A floor robot's battery goes in from below, and this cover closes the bay and holds the pack up.

Requirements, from the bay's centre, in mm:

- The bay's mouth is 138 × 39.4. A recess of 159.4 × 43.0, corner radius 5.2 and depth 2, surrounds it.
- The body has pilot holes for 2.9 tapping screws at 75 to either side, on the long middle line.
- The pack is rigid, 135 long, weighs 0.21 kg and rests on the cover. Allow for knocks of 10 g, or 21 N.
- The outside must be flush with the belly, which runs 10 above the floor. Skids keep obstacles 5 below the belly.
- The owner opens it with a screwdriver, perhaps once in the robot's life.
- Yearly need: 60,000.

A flat plate is enough here. I mould it in ABS, 159 × 42.6 × 2 mm, which fills the recess to the belly's level with 0.2 mm of play all round. Its edge has 2° of draft.

The rigid pack bears near its ends, 7.5 mm inboard of the screws. At 21 N the bending moment is 10.5 × 7.5 = 79 N·mm. On a section of 42.6 × 2² / 6 = 28 mm³ that is about 3 MPa, so ribs aren't needed.

Two plain 3.3 mm holes take the screws. Their heads stand about 2.4 mm below the belly, still 2.6 mm above the level of the skids. A countersink in a 2 mm plate would leave little material under the head.

The model, in CadQuery:

```python
"""Battery hatch, drawn in the robot's frame: the bay's centre is at x = -7, y = 87, and z goes up from the floor."""

import cadquery as cq

CLEAR = {2.2: 2.5, 2.9: 3.3}
BELLY = 10
BAY = (-76, 62, 67.3, 106.7)
HATCH_SCREWS = [(-82, 87), (68, 87)]


def rect(x0, x1, y0, y1, r):
    """A rectangle about its middle, with round corners."""
    return cq.Sketch().rect(x1 - x0, y1 - y0).vertices().fillet(r)


hatch_outline = rect(HATCH_SCREWS[0][0] - 4.5, HATCH_SCREWS[1][0] + 4.5, BAY[2] - 1.6, BAY[3] + 1.6, 5)
middle = ((HATCH_SCREWS[0][0] + HATCH_SCREWS[1][0]) / 2, (BAY[2] + BAY[3]) / 2, BELLY + 2)

# Drawn downwards from the top face, narrowing towards the belly
hatch = (
    cq.Workplane(cq.Plane(origin=middle, xDir=(1, 0, 0), normal=(0, 0, -1)))
    .placeSketch(hatch_outline)
    .extrude(2, taper=2)
)

screw_holes = (
    cq.Workplane("XY", origin=(0, 0, BELLY))
    .pushPoints(HATCH_SCREWS)
    .circle(CLEAR[2.9] / 2)
    .extrude(2)
)

result = hatch.cut(screw_holes)
```
